We need the long wall of the box that stiffens a driverless carrier's floor plate and holds its lift guide. One design serves left and right; 400 a year.

Measure y along the carrier from mid-length, rear positive, and z from the floor. The wall stands on the floor plate at z = 33 and closes against cross walls whose outer faces lie at y = -225 and 176. A cover sheet lies above at z = 286.

It carries:
- a guide block on four M8 screws at y = ±26, z = 207 and 263, pushing 300 N along the wall and 50 N across it; it seats on a separate 6 mm steel pad, welded to the wall's inner face and milled true after welding, and the screws pass through wall and pad
- servo drives on M4 screws, at y = 53 and 163, z = 230, and at y = -180, z = 150 and 260; they need cooling
- two fork switches on M3 screws, at y = -60 ± 9.5, z = 205 and 266
- a cable guide (M4, y = 100 and 124, z = 160) and a cable anchor (M4, y = -64, z = 207 and 223)

A lead bundle of 40 x 60 mm passes through near y = -110, z = 225. Expect coolant mist.

The wall is a flat plate welded on three edges, so I cut it from 4 mm S235 by laser, with no bends. It is 401 mm long and runs from z = 33 to 280, which leaves 6 mm under the cover.

Strength doesn't set the thickness. 300 N at 202 mm above the floor plate gives 0.6 MPa in a section 401 mm deep. The 50 N across bends the plate the thin way, which is worse: 9 MPa if the whole length shares it, and 73 MPa if only a strip as wide as the 52 mm between the block's screws does, against a yield point of 235 MPa. The threads set it: 4 mm gives an M4 screw 5.7 turns, so drives, cable guide and anchor need no nuts. The steel also spreads the drives' heat.

The guide block's holes are 9 mm clearance, so the block can be lined up before its M8 screws are tightened. The cable opening is 50 x 70 mm with 10 mm corners, which leaves room for an edge grommet round the bundle.

Every hole pattern is cut in both walls, so one part serves either side. Powder coat goes on after welding and milling, with the threads and the pad's milled face masked.

The part in CadQuery (millimetres):

```python
"""Side wall. x runs along the robot, y is the height above the floor."""

import cadquery as cq

SIDES = (-1, 1)  # left, right
CLEAR = {3: 3.4, 4: 4.5, 5: 5.5, 6: 6.6, 8: 9, 10: 11}  # ISO 273 medium clearance holes
BOTTOM = 25
BASE_T, WALL_T = 8, 4
BASE_Z = BOTTOM + BASE_T
WALL_FRONT, WALL_REAR, WALL_TOP = -225, 176, 280
WALL_WAY_AT, WALL_WAY = (-110, 225), (50, 70, 10)  # a cable way is width, height and corner radius
GUIDE_Y = 112
GUIDE_SCREW_Y = 12
GUIDE_SCREW_Z = 160
ANCHOR_SCREWS = [(14, s * 8) for s in SIDES]
WALL_ANCHOR_AT = (-50, 215)
BLOCK_Z = 195
BLOCK_SCREWS = [(s * 26, z) for s in SIDES for z in (12, 68)]
FORK_Y = -60
FORK_Z = (205, 266)
FORK_SCREW = 9.5
DRIVE_SCREW = 55
WHEEL_DRIVE_AT = (108, 230)
LIFT_DRIVE_AT = (-180, 205)

ANCHOR_HOLES = [(WALL_ANCHOR_AT[0] - x, WALL_ANCHOR_AT[1] - y) for x, y in ANCHOR_SCREWS]

way = (
    cq.Workplane("XY")
    .center(*WALL_WAY_AT)
    .rect(*WALL_WAY[:2])
    .extrude(WALL_T)
    .edges("|Z")
    .fillet(WALL_WAY[2])
)

wall = (
    cq.Workplane("XY", origin=(WALL_FRONT, BASE_Z, 0))
    .box(WALL_REAR - WALL_FRONT, WALL_TOP - BASE_Z, WALL_T, centered=False)
    .edges("|Z and >Y")
    .fillet(6)
    .cut(way)
    .faces(">Z")
    .workplane(origin=(0, 0, 0))
    .pushPoints([(y, BLOCK_Z + z) for y, z in BLOCK_SCREWS])
    .hole(CLEAR[8])
    .pushPoints([(FORK_Y + s * FORK_SCREW, z) for s in SIDES for z in FORK_Z])
    .hole(3)
    .pushPoints(
        [(WHEEL_DRIVE_AT[0] + s * DRIVE_SCREW, WHEEL_DRIVE_AT[1]) for s in SIDES]
        + [(LIFT_DRIVE_AT[0], LIFT_DRIVE_AT[1] + s * DRIVE_SCREW) for s in SIDES]
    )
    .hole(4)
    .pushPoints([(GUIDE_Y + s * GUIDE_SCREW_Y, GUIDE_SCREW_Z) for s in SIDES])
    .hole(4)
    .pushPoints(ANCHOR_HOLES)
    .hole(4)
)

result = wall
```
